Background: a toy letter's foot opens into two pods, on whose dummy tracks a 51 g robot stands. This shell is the left pod's inner half, with track and wheels. X runs from the spine, Y from the foot, Z from the middle plane outward.

- Cover: joint at Z 8.45, Y up to 15.75. Its 4.2 mm bosses end at (60.7, 12.3), Z 4.6, and (5.8, 5.9), Z 2.9, for screws with 3.8 mm heads; 1.75 mm pin at (47, 5).
- Connector: swings about the rear boss, within X 21.3, above Z 3.4 at the boss and Z 1 beyond.
- Track: stows in a bay up to Y 33.5 and Z 7, past bosses of 3.3 mm radius at (4.6, 30.2) and (61.7, 28.6) and one of 2.1 mm at (15, 32).
- Other pod: arrives on an arc. Its pegs are at (55, 6.6) and (24.6, 6.9), its 3 x 2 mm sockets at (55, 9.4) and (24.6, 4).
- Hinge link: back at Z 9.05, X 25.2 to 41.3; stop it flush. As the pod opens, the link's lip swings into the shell, down to Z 5.2 and up to Y 15; clear it.
- 100,000 a year.

The robot only stands on its tracks, so nothing has to roll. Track and wheels are fixed relief, and the whole shell is one ABS moulding with the wheels in the cavity.

Four wheels, 9.6 mm across at 12.4 mm pitch, stand 1.4 mm out of a 1.2 mm web. The track is 3.9 mm wide and its cleats end at Y 28. Their corners next to the middle plane are bevelled by 1.3 mm to clear the other track as the pods swing.

Because the other pod comes in on an arc, straight pegs would catch. Mine are wedges, 1 mm long, narrowing from 2 to 0.5 mm, and the sockets have bevelled mouths.

The screw heads sink into 4.2 mm counterbores. Under each, a conical seat 0.4 mm deep centres the cover's boss. At the tail a round cheek carries the screw, and the rest of that corner is left open for the connector. A ledge at Z 9.0 stops the pod flush on its link.

The model, in CadQuery:

```python
"""Pod shell left.

Drawn with Z outward from the middle plane. The last step mirrors it, so in the result outward is negative Z.
"""

import math
import cadquery as cq

DRAFT = 0.6
SLOPE = math.tan(math.radians(DRAFT))
WALL, RIB = 1.4, 1.2
RELIEF = 0.3
LEAD = 0.3  # lead-in of bores and pins
PLAY = 0.2  # end play of a pivot
CLOSE_GAP = 0.05  # between faces that all but touch
SEAM = 0.5
BEYOND = 90  # outside every piece
HALF = 13.75
BELLY = 65.5
OUTLINE = [(0, 0), (54.5, 0), (BELLY, 9.5)]
CORNER = 2
BAND_RISE = 0.5
POD_SEAM = 16
DECK_SEAM = 35
DECK = DECK_SEAM - SEAM / 2
LOWER_COUNTER = (22.8, 41.8, 21.9, DECK, 3.6)
HINGE_DEPTH = 2.5
HINGE_Z = HALF - HINGE_DEPTH
POD_PITCH = 5.7
FORK_GAP = 1
LEAF = 1.7
LINK_PARTING = FORK_GAP / 2
STOP_Z = HINGE_Z - LINK_PARTING - LEAF - CLOSE_GAP  # ledges behind the links stop every hinge flush
LIP_GAP = 0.2
POD_LIPS = (2.1, 6.05)
POD_NOTCH_X = (25, 41.5)
TORSO_POD_PIN = LOWER_COUNTER[2] - LIP_GAP - POD_LIPS[0]  # so high that a track swings within its own half of the letter
POD_PIN = TORSO_POD_PIN - POD_PITCH
POD_STOP_Y = (15.3, 16.4)
COUNTERBORE = 4.2
CLEARANCE = 2.2
BOSS = 4.2
DOWEL_D = 2
GROOVE = 0.5
POD_TOP = POD_SEAM - SEAM / 2
POD_SPLIT, POD_FACE, SHELL_PARTING = 8.45, 0.1, 6.6
NOSE_SCREW, TAIL_SCREW = (60.7, 12.3), (5.8, 5.9)
NOSE_SEAT, TAIL_SEAT, SPIGOT = 5, 3.3, 0.4  # depths of the screw bosses
POD_SEATS = [(NOSE_SCREW, NOSE_SEAT), (TAIL_SCREW, TAIL_SEAT)]
POD_DOWEL = (47, 5)
BERTH = [(-1, -1), (21.7, -1), (21.7, 7.3), (7.4, 11.7), (-1, 11.7)]
CHEEK_R = 5.5
BAY = [(6.2, POD_SEAM), (6.2, 14.3), (16.8, 12), (55.4, 12), (58.6, POD_SEAM)]
WHEEL_X, WHEEL_Y, WHEEL_PITCH, WHEELS = 13.7, 18.6, 12.4, 4
WHEEL_D, WHEEL_EDGE, TYRE_GROOVE, HUB_D, HUB_CORE = 9.6, 0.4, 7.6, 4.8, 4
WHEEL_FACE, TRACK_FACE, WEB = 2.3, 2.7, 3.7
CLEAT_BEVEL = 1.3  # keeps the cleats clear of the other track as they swing
TRACK_R, CLEAT_HEIGHT, CLEAT_WIDTH, CLEATS, END_CLEATS = 8.4, 1, 2.6, 6, (52, 96)
TREAD_PANEL = [(27.2, 2), (49.6, 2), (49.6, 8), (40.5, 8), (38.5, 10.5), (27.2, 10.5)]
TREAD_PITCH, TREAD_STUD = 2, 0.9
TOOLBOX = (40.4, 50, 8.9, 11.2)
POD_GROOVES = (50.9, 52.3)
CHEEK_VENTS, CHEEK_VENT = (10.2, 11.8), (4.6, 0.8)
TAIL_LIP, BERTH_NICK = (0.6, 2.6), 1.2
POD_KEY, POD_KEY_LENGTH, POD_KEY_TIP = (3, 2), 1, 0.5
POD_KEYS = [((55, 6.6), (55, 9.4)), ((24.6, 6.9), (24.6, 4))]  # socket, peg on the left pod; the right has them reversed
SCREEN_ALONG, SCREEN_Z = (1.5, 7.5), (2, 11.4)
ROOF_STEP = (27, 45, 2.3)

SHELL_INSIDE = POD_FACE + WALL
WEB_BACK = WEB + RIB
WALL_MIDDLE = POD_TOP - WALL / 2
WHEELBASE = (WHEELS - 1) * WHEEL_PITCH


def rect(x0, x1, y0, y1):
    return [(x0, y0), (x1, y0), (x1, y1), (x0, y1)]


def prism(points, z0, z1, draft=DRAFT, grow=0):
    """Extrudes a polygon from z0 to z1. It narrows that way by the draft, and is larger all round by grow at z0."""
    outline = cq.Workplane(origin=(0, 0, z0)).polyline(points).close()
    if grow:
        outline = outline.offset2D(grow, "intersection")
    return outline.extrude(z1 - z0, taper=draft)


def along_x(points, x0, x1):
    """Extrudes a profile drawn in Y and Z."""
    return cq.Workplane("YZ", origin=(x0, 0, 0)).polyline(points).close().extrude(x1 - x0)


def turned(points, at=(0, 0)):
    """Revolves (radius, z) points about the upright line through at."""
    return cq.Workplane("XZ", origin=(*at, 0)).polyline(points).close().revolve(360, (0, 0, 0), (0, 1, 0))


def disc(at, d, z0, z1, draft=DRAFT):
    r = d / 2
    end = r - abs(z1 - z0) * math.tan(math.radians(draft))
    return turned([(0, z0), (r, z0), (end, z1), (0, z1)], at)


def round_bar(at, r, length, z0, z1, way=0):
    """A drafted bar that runs from at along way, with a round end about at."""
    end = r - abs(z1 - z0) * SLOPE
    cap = (
        cq.Workplane("YZ")
        .polyline([(0, z0), (r, z0), (end, z1), (0, z1)])
        .close()
        .revolve(180, (0, 0, 0), (0, 1, 0))
    )
    bar = along_x([(-r, z0), (r, z0), (end, z1), (-end, z1)], 0, length).union(cap)
    return bar.rotate((0, 0, 0), (0, 0, 1), way).translate((*at, 0))


def tied_boss(at, r, top, z0, z1):
    """A boss joined over its whole width to the wall above it."""
    boss = round_bar(at, r, top + 1 - at[1], z0, z1, way=90)
    return boss.intersect(prism(rect(0, BEYOND, 0, top), z0, z1))


def pod_block(z0, z1, inset=0):
    corners = OUTLINE + [(BELLY, POD_TOP), (0, POD_TOP)]
    wire = cq.Wire.makePolygon([cq.Vector(*p) for p in corners], close=True)
    if inset:
        wire = wire.offset2D(-inset, "intersection")[0]
    outline = cq.Sketch().face(wire).vertices("not >Y").fillet(CORNER - inset).reset()
    return cq.Workplane(origin=(0, 0, z0)).placeSketch(outline).extrude(z1 - z0, taper=DRAFT)


def track_band(r, foot, z0, z1):
    band = round_bar((WHEEL_X, WHEEL_Y), r, WHEELBASE / 2, z0, z1)
    band = band.union(round_bar((WHEEL_X + WHEELBASE, WHEEL_Y), r, WHEELBASE / 2, z0, z1, way=180))
    return band.intersect(prism(rect(0, BEYOND, foot, BEYOND), z0, z1))


def track():
    top = TRACK_R + CLEAT_HEIGHT
    cleat = prism(
        [(-CLEAT_WIDTH / 2 - LEAD, TRACK_R - 1), (CLEAT_WIDTH / 2 + LEAD, TRACK_R - 1), (CLEAT_WIDTH / 2, top), (-CLEAT_WIDTH / 2, top)],
        SHELL_PARTING,
        TRACK_FACE,
    )
    places = [(WHEEL_X + k * WHEELBASE / (CLEATS - 1), 0) for k in range(CLEATS)]
    places += [(WHEEL_X, angle) for angle in END_CLEATS]
    places += [(WHEEL_X + WHEELBASE, -END_CLEATS[0])]
    body = track_band(TRACK_R, WALL_MIDDLE, SHELL_PARTING, TRACK_FACE)
    for x, angle in places:
        body = body.union(cleat.rotate((0, 0, 0), (0, 0, 1), angle).translate((x, WHEEL_Y, 0)))
    y, z = WHEEL_Y + top, TRACK_FACE
    return body.cut(along_x([(y + 1, z - 1), (y + 1, z + CLEAT_BEVEL + 1), (y - CLEAT_BEVEL - 1, z - 1)], 0, BEYOND))


def tread_plate():
    """The sunk panel with its diamond studs left standing."""
    field = prism(TREAD_PANEL, 0, 1, draft=0, grow=-TREAD_STUD).val()
    x0, y0 = TREAD_PANEL[0]
    spots = [(x0 + i * TREAD_PITCH / 2, y0 + j * TREAD_PITCH / 2) for i in range(1, 23) for j in range(1, 9) if (i + j) % 2]
    spots = [spot for spot in spots if field.isInside(cq.Vector(*spot, 0.5))]
    return (
        cq.Workplane(origin=(0, 0, POD_FACE))
        .polyline(TREAD_PANEL)
        .close()
        .pushPoints(spots)
        .polygon(4, TREAD_STUD * math.sqrt(2))
        .extrude(RELIEF)
    )


shell = pod_block(SHELL_PARTING, POD_FACE).faces("<Z").edges().chamfer(BAND_RISE)
shell = shell.union(pod_block(SHELL_PARTING, POD_SPLIT))

reach, height = TAIL_LIP
tail_lip = [(-reach, POD_TOP), (-reach, POD_TOP - height + reach), (reach, POD_TOP - height - reach), (reach, POD_TOP)]
shell = shell.union(prism(tail_lip, SHELL_PARTING, POD_FACE + BAND_RISE, draft=0))

berth_wall = prism(BERTH, SHELL_INSIDE, POD_SPLIT, grow=RIB + (POD_SPLIT - SHELL_INSIDE) * SLOPE)
shell = shell.cut(pod_block(POD_SPLIT, SHELL_INSIDE, WALL).cut(berth_wall))

# berth of the connector, with the cheek that carries its screw
cheek = tied_boss(TAIL_SCREW, CHEEK_R + POD_SPLIT * SLOPE, BAY[2][1] + 1, 0, TAIL_SEAT)
shell = shell.cut(prism(BERTH, POD_SPLIT, 0).cut(cheek))
x = BERTH[1][0]
shell = shell.cut(prism([(x - 1, -1), (x + BERTH_NICK + 1, -1), (x - 1, BERTH_NICK + 1)], POD_FACE, TAIL_SEAT, draft=0))

# the sunk windscreen in the sloping nose
(x0, y0), (x1, y1) = OUTLINE[1:3]
flare = (POD_SPLIT - SHELL_PARTING) * SLOPE
screen = (
    cq.Workplane(cq.Plane(origin=(x0, y0, POD_SPLIT), xDir=(x1 - x0, y1 - y0, 0), normal=(0, 0, 1)))
    .center(sum(SCREEN_ALONG) / 2, (BAND_RISE - 1) / 2)
    .rect(SCREEN_ALONG[1] - SCREEN_ALONG[0] + 2 * flare, BAND_RISE + 1 + 2 * flare)
    .extrude(SCREEN_Z[0] - POD_SPLIT, taper=DRAFT)
)
shell = shell.cut(screen)

# track with its cleats, and the road wheels in their bay
bay_wall = prism(BAY, SHELL_INSIDE, WEB_BACK, grow=RIB)
shell = shell.union(bay_wall.intersect(prism(rect(0, BEYOND, 0, WALL_MIDDLE), SHELL_INSIDE, WEB_BACK)))
shell = shell.union(track())
flare = (POD_SPLIT - WEB_BACK) * SLOPE
shell = shell.cut(track_band(TRACK_R - RIB + flare, POD_TOP - 0.05 - flare, POD_SPLIT, WEB_BACK))
shell = shell.cut(prism(BAY, POD_FACE, TRACK_FACE))
below_rim = prism(BAY, POD_FACE, WEB).intersect(prism(rect(0, BEYOND, 0, WALL_MIDDLE), POD_FACE, WEB))
shell = shell.cut(below_rim.union(track_band(TRACK_R - RIB, BAY[1][1], POD_FACE, WEB)))

wheel = disc((0, 0), WHEEL_D, WEB, WHEEL_FACE, draft=5).faces("<Z").edges().fillet(WHEEL_EDGE)
wheel = wheel.cut(turned(rect(TYRE_GROOVE / 2 - GROOVE, TYRE_GROOVE / 2, WHEEL_FACE, WHEEL_FACE + RELIEF)))
wheel = wheel.cut(disc((0, 0), HUB_D, WHEEL_FACE, WHEEL_FACE + 2 * RELIEF, draft=20))
for k in range(WHEELS):
    at = (WHEEL_X + k * WHEEL_PITCH, WHEEL_Y)
    shell = shell.union(wheel.translate((*at, 0)))
    shell = shell.cut(disc(at, HUB_CORE, WEB_BACK, WEB + RELIEF, draft=0))

# the stepped wall clears the link's lip, and its ledge stops the pod flush on the link
shell = shell.union(prism(rect(POD_NOTCH_X[0] - RIB, POD_NOTCH_X[1] + RIB, WALL_MIDDLE, POD_STOP_Y[1]), WEB_BACK, POD_SPLIT))
shell = shell.cut(prism(rect(*POD_NOTCH_X, POD_PIN, POD_STOP_Y[0]), POD_SPLIT, WEB_BACK, grow=flare))
shell = shell.union(prism(rect(POD_NOTCH_X[0] + PLAY, POD_NOTCH_X[1] - PLAY, *POD_STOP_Y), WEB_BACK, STOP_Z))

# tread plate, toolbox, panel lines and vents
shell = shell.cut(tread_plate())
shell = shell.cut(prism(rect(*TOOLBOX), POD_FACE, POD_FACE + RELIEF, draft=0))
for x in POD_GROOVES:
    shell = shell.cut(prism(rect(x - GROOVE / 2, x + GROOVE / 2, 0, TOOLBOX[3]), POD_FACE, POD_FACE + RELIEF, draft=0))
vents = (
    cq.Workplane(origin=(0, 0, POD_FACE))
    .pushPoints([(TAIL_SCREW[0], y) for y in CHEEK_VENTS])
    .slot2D(*CHEEK_VENT)
    .extrude(RELIEF)
)
shell = shell.cut(vents)
shell = shell.cut(prism(rect(*ROOF_STEP[:2], -1, RELIEF), POD_FACE, ROOF_STEP[2], draft=0))

# screw seats and dowel socket
shell = shell.union(tied_boss(NOSE_SCREW, COUNTERBORE / 2 + 1, WALL_MIDDLE, SHELL_INSIDE, NOSE_SEAT))
for at, seat in POD_SEATS:
    spigot_z = seat - SPIGOT
    screw_seat = spigot_z - 1
    profile = [
        (0, POD_FACE),
        (COUNTERBORE / 2, POD_FACE),
        (COUNTERBORE / 2 - (screw_seat - POD_FACE) * SLOPE, screw_seat),
        (CLEARANCE / 2, screw_seat),
        (CLEARANCE / 2, spigot_z),
        (BOSS / 2 - SPIGOT * math.tan(math.radians(15)), spigot_z),
        (BOSS / 2, seat),
        (0, seat),
    ]
    shell = shell.cut(turned(profile, at))
shell = shell.union(disc(POD_DOWEL, BOSS, SHELL_INSIDE, POD_SPLIT))

# a cored hole with a lead-in at its mouth
r, depth = DOWEL_D / 2, 3 * DOWEL_D
bore = [
    (0, POD_SPLIT),
    (r + LEAD, POD_SPLIT),
    (r - LEAD * SLOPE, POD_SPLIT - LEAD),
    (r - depth * SLOPE, POD_SPLIT - depth),
    (0, POD_SPLIT - depth),
]
shell = shell.cut(turned(bore, POD_DOWEL))

# In the letter each pod's pegs enter the other's sockets. They come in on an arc, so the pegs have sloping flanks and the sockets bevelled mouths.
half_width, half_height = (side / 2 for side in POD_KEY)
tip = POD_FACE - POD_KEY_LENGTH
for (x, y), (peg_x, peg_y) in POD_KEYS:
    socket = [
        (y - half_height - LEAD, POD_FACE),
        (y + half_height + LEAD, POD_FACE),
        (y + half_height, POD_FACE + LEAD),
        (y + half_height, SHELL_INSIDE),
        (y - half_height, SHELL_INSIDE),
        (y - half_height, POD_FACE + LEAD),
    ]
    wedge = [
        (peg_y - half_height, POD_FACE),
        (peg_y + half_height, POD_FACE),
        (peg_y + POD_KEY_TIP / 2, tip),
        (peg_y - POD_KEY_TIP / 2, tip),
    ]
    shell = shell.cut(along_x(socket, x - half_width, x + half_width))
    shell = shell.union(along_x(wedge, peg_x - half_width + LEAD, peg_x + half_width - LEAD))

result = cq.Workplane(obj=shell.mirror("XY").val().fix())
```
